The lower half of a small spring strut on a robot's wheel: it joins damper and spring to the swing arm, and keeps the spring straight.

Heights are from the lower pin's axis.
- Arm: a fork with a 9 mm slot and a 6 mm pin; a plain bush 6 × 8 × 8 goes into this part. Beside the strut the fork's cheeks rise to 17.
- Damper: Ø10 body with an M5 stud 7 long, its shoulder at 33.
- Spring: Ø16 outside, standing at 33, with 96 mm fitted length around the damper.
- The spring's upper seat, Ø18, comes down to 96 at full stroke.
- Load: 570 N along the strut, through the damper at the end of its stroke.
- Works upright in spray and mud; water must not stay inside.
- Quantity: 1,200 a year.

Everything but the eye is round, so I turn it from 7075 bar. The bore is Ø17, 0.5 mm clear round the spring, and goes down to a floor at 33 that seats both spring and damper. An M5 thread 8.5 mm deep takes the stud. The end-of-stroke load runs through that floor into the eye, so the tube above only guides the spring, and a 1 mm wall is enough: Ø19 outside. It ends at 93, 3 mm below the upper seat at full stroke.

Below 22 the part narrows to Ø16 with two flats 8 mm apart, which enter the 9 mm slot; the wide tube starts 5 mm above the fork's cheeks. On the 6 × 8 mm bush bore, 570 N is only 12 MPa. An upright cup fills with water, so a 4 mm hole drains it through the wall, level with the floor.

CAD program (build123d, mm):

```python
"""Strut sleeve."""

from math import dist
from build123d import *

SIDES = (-1, 1)
PITCH = {2.5: 0.45, 3: 0.5, 4: 0.7, 5: 0.8, 6: 1}
EYE_T = 8
EYE_BUSH = 8
SPRING_D = 16
SLEEVE_D, SLEEVE_NECK, SPRING_SEAT, SLEEVE_TOP = 19, 22, 33, 93  # up from the lower eye
DRAIN_D, DRAIN_DEPTH, DRAIN_Z = 4, 2.5, SPRING_SEAT + 1.8  # lets water out of the sleeve, through its wall on the -x side
SLEEVE = [(0, -8), (16, -8, 4), (16, SLEEVE_NECK), (SLEEVE_D, SLEEVE_NECK, 0.5), (SLEEVE_D, SLEEVE_TOP, 0.3), (SPRING_D + 1, SLEEVE_TOP, 0.3), (SPRING_D + 1, SPRING_SEAT), (0, SPRING_SEAT)]


def toward(a, b, length):
    return tuple(p + (q - p) * length / dist(a, b) for p, q in zip(a, b))


def half_section(corners):
    """Radius and height of each point of a turned profile, with its chamfers cut; a blend keeps its radius."""
    points, out = [(c[0] / 2, c[1]) for c in corners], []
    for k, (point, (_, _, *edge)) in enumerate(zip(points, corners)):
        if edge and edge[0] > 0:
            out += [toward(point, neighbour, edge[0]) for neighbour in (points[k - 1], points[(k + 1) % len(points)])]
        else:
            out.append((*point, *[-radius for radius in edge]))
    return out


def profile(corners):
    return rounded(half_section(corners), Plane.XZ)


def rounded(corners, plane=Plane.XY):
    """A polygon; a corner's third number is its radius."""
    with BuildSketch(plane) as sketch:
        with BuildLine():
            Polyline([c[:2] for c in corners], close=True)
        make_face()
        for x, y, radius in (c for c in corners if len(c) > 2):
            fillet(sketch.vertices().sort_by_distance((x, y, 0))[0], radius)
    return sketch.sketch


def level(z):
    return Plane.XY.offset(z)


def drill(face, points, d, depth):
    with Locations(face), Locations(*points):
        Cylinder(d / 2, depth, align=(Align.CENTER, Align.CENTER, Align.MAX), mode=Mode.SUBTRACT)


def tap(face, points, m, depth):
    """Blind threads, drilled three pitches deeper."""
    drill(face, points, m, depth)
    drill(face, points, m - PITCH[m], depth + 3 * PITCH[m])


def block(x, y, z, mode=Mode.ADD):
    """A box from x[0] to x[1], and so on; one number is a width about the middle."""
    spans = [(-s / 2, s / 2) if isinstance(s, (int, float)) else sorted(s) for s in (x, y, z)]
    with Locations(tuple((a + b) / 2 for a, b in spans)):
        Box(*(b - a for a, b in spans), mode=mode)


def eye_flats(neck):
    """Two flats from the end to the neck, and the seat of a bush."""
    for s in SIDES:
        block(SLEEVE_D, (s * EYE_T / 2, s * SLEEVE_D), (neck, -neck), Mode.SUBTRACT)
    drill(Plane.XZ.offset(EYE_T / 2), [(0, 0)], EYE_BUSH, EYE_T)


with BuildPart() as sleeve:
    revolve(profile(SLEEVE), Axis.Z)
    eye_flats(SLEEVE_NECK)
    tap(level(SPRING_SEAT), [(0, 0)], 5, 8.5)
    drill(Plane((-SLEEVE_D / 2, 0, DRAIN_Z), z_dir=(-1, 0, 0)), [(0, 0)], DRAIN_D, DRAIN_DEPTH)

result = sleeve.part
```
